A small flap covers the mouth of a kettle's spout, and this part carries its hinge pin and stops it when open.

Take the pin's axis as datum. The pin is 2.5 mm thick. The spout is a cone of 0.5 mm stainless sheet with a half angle of 7 degrees. Its top line passes 5.4 mm under the axis, where its radius is 6.9 mm, growing toward the kettle. The flap lies on the mouth side, so fix the part on the kettle side.

The flap has an eye at each side, with a 4.4 mm gap between them. The gap ends 2.5 mm from the axis. The flap is 0.8 mm thick, and its underside is 1.35 mm off the axis. It must stop when it points 10.5 degrees above a line parallel to the spout's top.

Loads are a few newtons from fingers; steam and water all round. 200,000 a year.

The 4.4 mm gap sets the width: a 4 mm strip of 304, 1 mm thick, with 0.2 mm free each side. One strip does everything. Its top is curled 290 degrees into an eye with a 2.7 mm hole for the pin. A post leans down from there, and the foot turns away from the mouth.

The foot widens to 7 mm and is hollowed to the cone, so it lies flat on the spout for a spot weld. It ends 13 mm behind the pin, out from under the eye, where an electrode can reach it. Its end corners are rounded.

For the stop, a tongue 1.5 mm wide is lanced from the eye and reaches 2.5 mm from the axis. It lies in the plane of the open flap and meets the end of the gap squarely.

The strip is trimmed and bent in a progressive die and tumbled; a second die curls the eye, lances the tongue and shapes the foot.

CAD program (FreeCAD, mm):

```python
"""Hinge lug."""

import FreeCAD as App
import Part
from FreeCAD import Vector
from math import cos, degrees, radians, sin, tan

MOUTH_X, MOUTH_Z, MOUTH_R, MOUTH_TILT = -110, 112, 6, 12
SPOUT_RISE = 54.5
SPOUT_TAPER = 7
FLAP_REACH = 14
FLAP_CURL, FLAP_OPEN = 290, 70  # degrees; it stops short of upright, so it falls shut
PIN_HOLE = 2.7
LUG_T, LUG_WIDTH, LUG_BEND = 1, 4, 70  # a strip: foot, post, and an eye curled like the flap's
SADDLE_START, SADDLE_BLEND, SADDLE_END, SADDLE_WIDTH, SADDLE_CORNER = 5, 2, 13, 7, 2  # the foot, shaped to the spout for a spot weld
LUG_STOP, STOP_WIDTH = 2.5, 1.5  # a tongue, lanced from the eye, meets the end of the flap's slot


def place(x, z, angle=0):
    """A placement in the plane of symmetry, turned about y."""
    return App.Placement(Vector(x, 0, z), App.Rotation(Vector(0, 1, 0), angle))


SPOUT = place(MOUTH_X, MOUTH_Z, 90 + SPOUT_RISE)  # z runs down the spout
MOUTH = place(MOUTH_X, MOUTH_Z, -MOUTH_TILT)
HINGE = MOUTH * place(FLAP_REACH, -PIN_HOLE / 2)
LUG = place(HINGE.Base.x, HINGE.Base.z, SPOUT_RISE - SPOUT_TAPER)  # x runs along the top of the spout
LUG_HEIGHT = -LUG.inverse().multVec(SPOUT.multVec(Vector(-MOUTH_R, 0, 0))).z
EYE = 90 - LUG_BEND  # degrees; where the lug's post runs into its eye
STOP = LUG.inverse() * HINGE * place(0, 0, FLAP_OPEN) * place(0, PIN_HOLE / 2)  # the underside of the open flap


def polar(radius, angle, center=(0, 0)):
    """The point at that radius and angle from the center."""
    return center[0] + radius * cos(radians(angle)), center[1] + radius * sin(radians(angle))


def side(point):
    """The point of the lug's profile, on the side of the strip."""
    return Vector(point[0], -LUG_WIDTH / 2, point[1])


def line(start, end):
    return Part.LineSegment(start, end).toShape()


def arc(start, middle, end):
    return Part.Arc(start, middle, end).toShape()


def saddle(x):
    """A section of the lug's foot, where it lies on the spout."""
    radius = SPOUT.inverse().multVec(LUG.multVec(Vector(x, 0, -LUG_HEIGHT))).x / -cos(radians(SPOUT_TAPER))
    half = degrees(SADDLE_WIDTH / 2 / (radius + LUG_T / 2))
    center = (0, -LUG_HEIGHT - radius)
    bottom = [Vector(x, *polar(radius, angle, center)) for angle in (90 + half, 90, 90 - half)]
    top = [Vector(x, *polar(radius + LUG_T, angle, center)) for angle in (90 - half, 90, 90 + half)]
    return Part.Wire([arc(*bottom), line(bottom[-1], top[0]), arc(*top), line(top[-1], bottom[0])])


# eye, post and the start of the foot
inner, outer = PIN_HOLE / 2, PIN_HOLE / 2 + LUG_T
eye_x, eye_z = polar(inner, EYE)
bend_r = 2 * LUG_T
bend = (
    eye_x + (eye_z + LUG_HEIGHT) / tan(radians(LUG_BEND)) + bend_r * tan(radians(LUG_BEND / 2)),
    -LUG_HEIGHT + bend_r,
)
eye_inner = [side(polar(inner, EYE + angle)) for angle in (FLAP_CURL, FLAP_CURL / 2, 0)]
bend_outer = [side(polar(bend_r, 270 - angle, bend)) for angle in (LUG_BEND, LUG_BEND / 2, 0)]
foot_bottom = side((SADDLE_START, -LUG_HEIGHT))
foot_top = side((SADDLE_START, -LUG_HEIGHT + LUG_T))
bend_inner = [side(polar(bend_r - LUG_T, 270 - angle, bend)) for angle in (0, LUG_BEND / 2, LUG_BEND)]
eye_outer = [side(polar(outer, EYE + angle)) for angle in (0, FLAP_CURL / 2, FLAP_CURL)]
profile = Part.Wire([
    arc(*eye_inner),
    line(eye_inner[-1], bend_outer[0]),
    arc(*bend_outer),
    line(bend_outer[-1], foot_bottom),
    line(foot_bottom, foot_top),
    line(foot_top, bend_inner[0]),
    arc(*bend_inner),
    line(bend_inner[-1], eye_outer[0]),
    arc(*eye_outer),
    line(eye_outer[-1], eye_inner[0]),
])
lug = Part.Face(profile).extrude(Vector(0, LUG_WIDTH, 0))

# foot
foot_start = Part.makePolygon([
    Vector(SADDLE_START, -LUG_WIDTH / 2, -LUG_HEIGHT),
    Vector(SADDLE_START, LUG_WIDTH / 2, -LUG_HEIGHT),
    Vector(SADDLE_START, LUG_WIDTH / 2, -LUG_HEIGHT + LUG_T),
    Vector(SADDLE_START, -LUG_WIDTH / 2, -LUG_HEIGHT + LUG_T),
    Vector(SADDLE_START, -LUG_WIDTH / 2, -LUG_HEIGHT),
])
foot = Part.makeLoft([foot_start, saddle(SADDLE_START + SADDLE_BLEND), saddle(SADDLE_END)], True, True)
lug = lug.fuse(foot).removeSplitter()
foot_end = max(lug.Faces, key=lambda f: f.CenterOfMass.x)
lug = lug.makeFillet(SADDLE_CORNER, [e for e in foot_end.Edges if e.Length < 2 * LUG_T])

# tongue, and the slot it leaves in the eye
slot_start = Part.makePolygon([
    Vector(0, -STOP_WIDTH / 2, 0),
    Vector(0, STOP_WIDTH / 2, 0),
    Vector(0, STOP_WIDTH / 2, LUG_T),
    Vector(0, -STOP_WIDTH / 2, LUG_T),
    Vector(0, -STOP_WIDTH / 2, 0),
])
slot = Part.Face(slot_start).revolve(
    Vector(0, 0, -PIN_HOLE / 2), Vector(0, -1, 0), degrees(LUG_STOP / (PIN_HOLE + LUG_T) * 2)
)
tongue = Part.makeBox(LUG_STOP, STOP_WIDTH, LUG_T, Vector(-LUG_STOP, -STOP_WIDTH / 2, 0))
slot.Placement = STOP
tongue.Placement = STOP
lug = lug.cut(slot)
lug = lug.fuse(tongue).removeSplitter()

result = lug
Part.show(result)
```
